People lean on the raised handle of our cleaning robot. The handle is plastic, so an arm at each side must take that load to the hinge and to a stop. That makes 3,000 arms a year.

Datum: the hinge axis with the handle folded, when it points backward. The pin is an 8 mm shoulder screw with 11 mm of M6 thread and has to be fixed in the arm. Inside the handle, the floor is 18 mm below the axis and there is room to 175 mm behind it. Above, a screen leaves 4 mm over the axis from 36 mm behind it on; nearer the pin there are 8 mm. A groove 3.1 mm wide receives the arm.

The handle opens by 104 degrees. Then a fixed vertical face, 10 mm behind the pin and between 18 and 31 mm below it, must end the travel. A 200 N push at the handle's far edge, 217 mm from the pin, is shared by two arms.

The groove fixes the thickness at 3 mm, so strength must come from height and steel. Each arm carries 100 N × 217 mm = 21.7 N m. At the pin it is about 17 mm high with a 6 mm hole, which leaves 1,170 mm⁴: some 177 MPa. S235 would keep a margin of 1.3; S355 gives 2.0, for the same laser cut.

Past the pin the arm runs on into a heel. It is drawn as it lies with the handle up: a straight edge 10 mm behind the pin that reaches 25 mm below it, so it meets the stop flat at exactly 104 degrees.

Behind, the bar fills the room between floor and screen, 21.8 mm high and 172 long. Near the pin it rises to 7 mm above the axis.

The hole is tapped M6. Three threads in 3 mm are too few for the pin, so a nut is welded behind in step with them.

CAD program (build123d, mm):

```python
"""Handle arm. About the hinge; it carries a push on the raised handle to the stop"""

import math
from build123d import *

WALL = 3
HINGE_X = 22
HINGE_Z = 638
HINGE_THREAD = (6, 11)
HANDLE_ARM_X = -150
HEEL = (10, 25)
HANDLE_OPEN = 104
PANEL_Z = (617, 634)
SHEET = 3


def outline(points):
    """A closed outline through corners (x, y) or (x, y, radius)."""
    corners, arcs = [Vector(p[0], p[1]) for p in points], []
    for k, c in enumerate(corners):
        a, b = (corners[k - 1] - c).normalized(), (corners[(k + 1) % len(corners)] - c).normalized()
        r, half = (*points[k], 0)[2], math.acos(max(a.dot(b), -1)) / 2
        arcs.append((c + a * (r / math.tan(half)), c + (a + b).normalized() * (r / math.sin(half) - r), c + b * (r / math.tan(half))) if r else (c,))
    edges = []
    for before, arc in zip(arcs[-1:] + arcs, arcs):
        if (arc[0] - before[-1]).length > 1e-6:
            edges.append(Edge.make_line(before[-1], arc[0]))
        if len(arc) > 1:
            edges.append(Edge.make_three_point_arc(*arc))
    return Wire(edges)


def polar(r, angle, at=(0, 0)):
    return at[0] + r * math.cos(math.radians(angle)), at[1] + r * math.sin(math.radians(angle))


def holes(places, d):
    """Round holes in the sketch at hand; a tapped one has its thread's diameter."""
    with Locations(list(places)):
        Circle(d / 2, mode=Mode.SUBTRACT)


back, low, floor = HANDLE_ARM_X - HINGE_X, -HEEL[1], PANEL_Z[0] + WALL - HINGE_Z
c, s = polar(1, HANDLE_OPEN)
raised = lambda x, z: (x * c - z * s, x * s + z * c)  # a point as it lies with the handle up
start = raised(-HEEL[0], (floor + HEEL[0] * s) / c)
with BuildPart() as arm:
    with BuildSketch(Plane.XZ):
        add(Face(outline([(back, floor, 2), start, (*raised(-HEEL[0], low), 1), (*raised(7 - HEEL[0], low), 2), (0, 7, 10), (-22, 7, 4), (-34, 3.8, 4), (back, 3.8, 2)])))
        holes([(0, 0)], HINGE_THREAD[0])
    extrude(amount=SHEET / 2, both=True)

result = arm.part
```
